A rover's mast folds rearward about a 6 mm pin, and this part holds the pin. Measure from the pin's axis: x forward, z up, y left.

Below, the deck's washers lie at z -28, with M3 at x -14, y ±11. From x 29 forward a housing's top lies at z -19, with M3 at x 44, y ±25.5. The mast's foot, 50 mm wide, turns on the pin in flanged bushes of 8 mm outside diameter, and lands at z -2 between x 20 and 68. Two springs, 21.2 mm outside, lie round the pin, each with a straight leg pressing down. A 3 Nm damper bolts to the right side with M2.5 at x ±15, z -9. A latch leaf is screwed on in front at x 79 with M3 at y ±7, z -14. A 4 mm sensor looks up at x 65, y -15.

Worst load: 50 N sideways, 261 mm up. Two a year.

Sideways, 50 N at 261 mm is 13 Nm. Two ears with bushes some 58 mm apart turn that into 225 N each, so 6 mm ears with an 11 mm radius round the pin are ample. Both bush seats are reamed in line, or the pin would bind.

I mill the base from 6061. It is 64 mm wide and stepped underneath by 9 mm, to stand on deck and housing at once. Its top at z -2 is the mast's stop. Landing up to 68 mm ahead of the pin gives a long lever, so wear there tilts the mast little.

Between the ears the top is cut down to z -10.6, exactly half the springs' outside diameter, so each leg lies flat on metal.

From below, the base is hollowed 15 mm deep to walls of about 2 mm. Solid metal stays round the screws, behind the latch's threads and round the sensor. Screw heads sink until 5 mm is left under them, which clears the foot's sole.

CAD program (FreeCAD, mm):

```python
"""Mast base."""

import math
import FreeCAD as App
import Part
from FreeCAD import Vector

PITCH = {2: 0.4, 2.5: 0.45, 3: 0.5, 4: 0.7}
CLEAR = {2: 2.4, 2.5: 2.9, 3: 3.4, 4: 4.5}
COUNTERBORE = {2: (4.2, 2.2), 2.5: (5, 2.7), 3: (6, 3.2)}
DECK_Z = 330
DECK_T = 3
WALL_X = 153
WASHER_T = 2
DECK_TOP = DECK_Z + WASHER_T + DECK_T
HINGE_X = 124
HINGE_Z = 365
BUSH_D = 8
SPRING_WIRE = 2.2
SPRING_D = 19
SPRING_SEAT = (SPRING_D + SPRING_WIRE) / 2
BASE_Y, BASE_REAR, BASE_STEP, BASE_FRONT, BASE_TOP, EAR_IN, EAR_R = 32, -20, 20, 79, -2, 26, 11
BASE_DECK_SCREWS, BASE_FRONT_SCREWS = [(-14, y) for y in (-11, 11)], [(44, y) for y in (-25.5, 25.5)]
SENSOR_AT = (65, -15)
BASE_HOLLOW = 15
BASE_WALL = 2
BASE_GRIP = 5
BASE_SOLE = DECK_TOP + WASHER_T - HINGE_Z
DAMPER_SCREWS = [(x, -9) for x in (-15, 15)]
LEAF_SCREWS = [(y, -14) for y in (-7, 7)]
SCOPE_TOP = 346


def top(z):
    return App.Placement(Vector(0, 0, z), App.Rotation())


def under(z):
    """Looks down; its y is the piece's -y."""
    return App.Placement(Vector(0, 0, z), App.Rotation(Vector(1, 0, 0), 180))


def right(y):
    """Looks toward -y; its coordinates are x and z."""
    return App.Placement(Vector(0, y, 0), App.Rotation(Vector(1, 0, 0), 90))


def front(x):
    """Looks toward +x; its coordinates are y and z."""
    return App.Placement(Vector(x, 0, 0), App.Rotation(Vector(1, 1, 1), 120))


def outline(points, r=0):
    """A polygon with corners of radius r; a third number gives a corner its own radius."""
    corners = [Vector(p[0], p[1], 0) for p in points]
    starts, ends, arcs = [], [], []
    for i, corner in enumerate(corners):
        radius = points[i][2] if len(points[i]) > 2 else r
        if not radius:
            starts.append(corner)
            ends.append(corner)
            arcs.append(None)
            continue
        back = (corners[i - 1] - corner).normalize()
        ahead = (corners[(i + 1) % len(corners)] - corner).normalize()
        half = back.getAngle(ahead) / 2
        reach = radius / math.tan(half)
        middle = corner + (back + ahead).normalize() * (radius / math.sin(half) - radius)
        starts.append(corner + back * reach)
        ends.append(corner + ahead * reach)
        arcs.append(Part.Arc(starts[-1], middle, ends[-1]).toShape())
    edges = []
    for i, arc in enumerate(arcs):
        if arc:
            edges.append(arc)
        edges.append(Part.LineSegment(ends[i], starts[(i + 1) % len(starts)]).toShape())
    return Part.Face(Part.Wire(edges))


def lobe(r, points):
    """A round end of radius r, with tangents to the first and last of points, which run anticlockwise."""
    def touch(p, way):
        reach = Vector(p[0], p[1], 0)
        angle = math.degrees(math.acos(r / reach.Length))
        return App.Rotation(Vector(0, 0, 1), way * angle).multVec(reach * (r / reach.Length))
    first, last = touch(points[0], -1), touch(points[-1], 1)
    sides = Part.makePolygon([first] + [Vector(x, y, 0) for x, y in points] + [last])
    arc = Part.Arc(last, Vector(0, r, 0), first).toShape()
    return Part.Face(Part.Wire(sides.Edges + [arc]))


def extrude(face, plane, height):
    """Draws a face out along the normal of a plane; a negative height goes inward."""
    solid = face.extrude(Vector(0, 0, height))
    solid.Placement = plane
    return solid


def drill(plane, points, d, depth):
    """Holes from a face inward."""
    inward = plane.Rotation.multVec(Vector(0, 0, -1))
    return [Part.makeCylinder(d / 2, depth, plane.multVec(Vector(x, y, 0)), inward) for x, y in points]


def tap(plane, points, size, depth):
    """Blind threads, over a tapping hole that runs three pitches further."""
    return drill(plane, points, size, depth) + drill(plane, points, size - PITCH[size], depth + 3 * PITCH[size])


def counterbore(plane, points, size, depth, sink):
    return drill(plane, points, CLEAR[size], depth) + drill(plane, points, COUNTERBORE[size][0], sink)


sole, step, wall = BASE_SOLE, SCOPE_TOP - HINGE_Z, WALL_X - HINGE_X - 0.5
side, nose = BASE_Y - BASE_WALL, BASE_FRONT - BASE_WALL
rear = [(wall - BASE_WALL, side), (BASE_REAR + BASE_WALL, side), (BASE_REAR + BASE_WALL, 16), (-9, 16)]
fore = [(wall + BASE_WALL, -21), (50, -21), (50, -side), (nose, -side), (nose, -11), (69, -11), (69, 10), (60, 10), (60, 20), (nose, 20), (nose, side),
        (50, side), (50, 21), (wall + BASE_WALL, 21)]

base = extrude(outline([(BASE_REAR, sole), (wall, sole), (wall, step), (BASE_FRONT, step), (BASE_FRONT, BASE_TOP), (BASE_REAR, BASE_TOP)]), right(BASE_Y), 2 * BASE_Y)
base = base.cut(extrude(outline([(BASE_REAR, -EAR_IN), (BASE_STEP, -EAR_IN, 3), (BASE_STEP, EAR_IN, 3), (BASE_REAR, EAR_IN)]), top(BASE_TOP), -(SPRING_SEAT + BASE_TOP)))
ear = lobe(EAR_R, [(BASE_REAR + 4, BASE_TOP), (BASE_REAR + 4, -SPRING_SEAT), (0, -EAR_R - 2), (BASE_STEP - 4, -SPRING_SEAT), (BASE_STEP - 4, BASE_TOP)])
for y in (BASE_Y, -EAR_IN):
    base = base.fuse(extrude(ear, right(y), BASE_Y - EAR_IN))
base = base.removeSplitter()
base = base.cut(extrude(outline(rear + [(x, -y) for x, y in rear[::-1]], 3.2), under(sole), -BASE_HOLLOW))
base = base.cut(extrude(outline(fore, 3.2), under(step), -BASE_HOLLOW))

holes = drill(right(-BASE_Y), [(0, 0)], BUSH_D, 2 * BASE_Y)
holes += drill(right(-BASE_Y), DAMPER_SCREWS, 2.5, BASE_Y - EAR_IN)
holes += counterbore(top(-SPRING_SEAT), BASE_DECK_SCREWS, 3, -sole - SPRING_SEAT, -sole - SPRING_SEAT - BASE_GRIP)
holes += counterbore(top(BASE_TOP), BASE_FRONT_SCREWS, 3, BASE_TOP - step, BASE_TOP - step - BASE_GRIP)
holes += drill(top(BASE_TOP), [SENSOR_AT], 4, BASE_TOP - step)
holes += tap(front(BASE_FRONT), LEAF_SCREWS, 3, 7)
for hole in holes:
    base = base.cut(hole)

result = base.removeSplitter()
Part.show(result)
```
